A 0.8 mm steel rope pulls a shuttle through a hot chamber. Hot, the loop grows by 1 mm; it must keep about 12 N in each of its two runs. Your part carries the idler wheel outside the cool left side plate and lets it follow.

Datum: the plate's outer face, and the face on which the idler's stud seats, square to the plate.

- Stud: M5, 9 mm long, axis nominally 12.5 mm from the plate. The rope runs 8 mm above the seat.
- Two shoulder screws stand in the plate, 12 mm each side of the stud and 12.5 mm below the seat: shoulder 5 x 16 mm, head 9 x 4 mm.
- Two springs push off the plate, 8.5 mm each side and 5 mm below the seat: 6 mm outside, 12 N each at 13 mm length.

Allow 1 mm of travel each way. A stalled motor pulls 52 N in each run. 60 a year.

The idler has to float by 1 mm each way while the springs hold 2 × 12 = 24 N against the two rope runs. A single milled block does this: 19 x 40 x 19 mm, in 6061-T6. Hard anodising gives the guide bores a wearing skin.

In mid position the block stands 1 mm off the plate. The guide bores are 5.1 mm and 14 mm long on 16 mm shoulders, which leaves 2 mm of travel in all. Behind them, 9.5 mm counterbores take in the screw heads. If the motor stalls, the block closes the gap and bears on the plate with the edge at the stud's seat. The screws' heads stay free, but the shoulders must stop the block from tipping: the rope pulls 8 mm above that edge, and the springs, now at 14 N each, push 5 mm below it. That makes 104 × 8 + 28 × 5 = 972 N mm, or 69 N over the 14 mm of guide, 35 N on each screw. It bends a 5 mm shoulder with 40 N/mm², which steel carries.

The spring pockets are 6.4 mm wide and 12 mm deep, which with the gap makes the 13 mm spring length.

The rope pulls 13 mm above the springs, so the block wants to tip with 24 × 13 = 312 N mm. Over 14 mm of guide that is 22 N shared by two screws. It presses at both ends of the guides, and its friction holds the block back. Taken about the screws, the guide force at a rope tension T and a push F of both springs is (2T × 20.5 - F × 7.5) / 14, and 2T differs from F by twice that force times the friction coefficient. F is 24 N in mid position and 22 N hot, with the block 0.5 mm further out. Dry, at 0.2, a run sinks to 8 N while the rope grows and climbs to 23 N while it shrinks; greased, at 0.1, it stays between 9 and 15 N. So the shoulders must be greased at assembly. The M5 thread is 11 mm deep for the 9 mm stud.

CAD program (CadQuery, mm):

```python
"""Tension block. Carries the rope's idler; it slides on two shoulder screws, and two springs push it off the side plate.
Origin: the stud's axis on its seat, z out of the seat; in mid position the plate's outer face lies at x = 12.5."""

import math
import cadquery as cq

BOTH = (-1, 1)
PITCH = {2.5: 0.45, 3: 0.5, 4: 0.7, 5: 0.8, 6: 1, 8: 1.25, 10: 1}  # M10 is fine
TAP_DRILL = {2.5: 2.05, 3: 2.5, 4: 3.3, 5: 4.2, 6: 5, 8: 6.8, 10: 9}


def blind_thread(d, depth):
    """The room of a tapped hole under z = 0: thread, run-out and drill point."""
    core, deep = TAP_DRILL[d] / 2, depth + math.ceil(2 * PITCH[d])
    return (
        cq.Workplane("XZ")
        .polyline([(0, 0), (d / 2, 0), (d / 2, -depth), (core, -depth), (core, -deep), (0, -deep - 0.6 * core)])
        .close()
        .revolve(360, (0, 0), (0, 1))
    )


def bore(d, z0, z1, places):
    """Bores along -x at (y, z) places, from z0 to z1 behind the plate's outer face."""
    return cq.Workplane("YZ", origin=(IDLER_OFF - z0, 0, 0)).pushPoints(places).circle(d / 2).extrude(z0 - z1)


IDLER_OFF = 12.5
STUD_L = 9
IDLER_BAR = 19.05
TENSION_PLAY, TENSION_GUIDE = 1, 16  # hot, the rope grows 1 and the block follows by half of that
TENSION_SPRING = dict(wire=0.7, outer=6, active_coils=8, free_length=19, fitted_length=13)  # 12 N each, and so in each run of the rope
TENSION_GUIDES = [(side * 12, -12.5) for side in BOTH]
TENSION_SEATS = [(side * 8.5, -5) for side in BOTH]

bar = (
    cq.Workplane("XY")
    .box(IDLER_BAR, 40, IDLER_BAR)
    .translate((IDLER_OFF - TENSION_PLAY - IDLER_BAR / 2, 0, -IDLER_BAR / 2))
    .cut(blind_thread(5, STUD_L + 2))
    .cut(bore(5.1, 0, 2 * IDLER_BAR, TENSION_GUIDES))
    .cut(bore(9.5, TENSION_GUIDE - TENSION_PLAY, 2 * IDLER_BAR, TENSION_GUIDES))
    .cut(bore(TENSION_SPRING["outer"] + 0.4, 0, TENSION_SPRING["fitted_length"], TENSION_SEATS))
)

result = bar
```
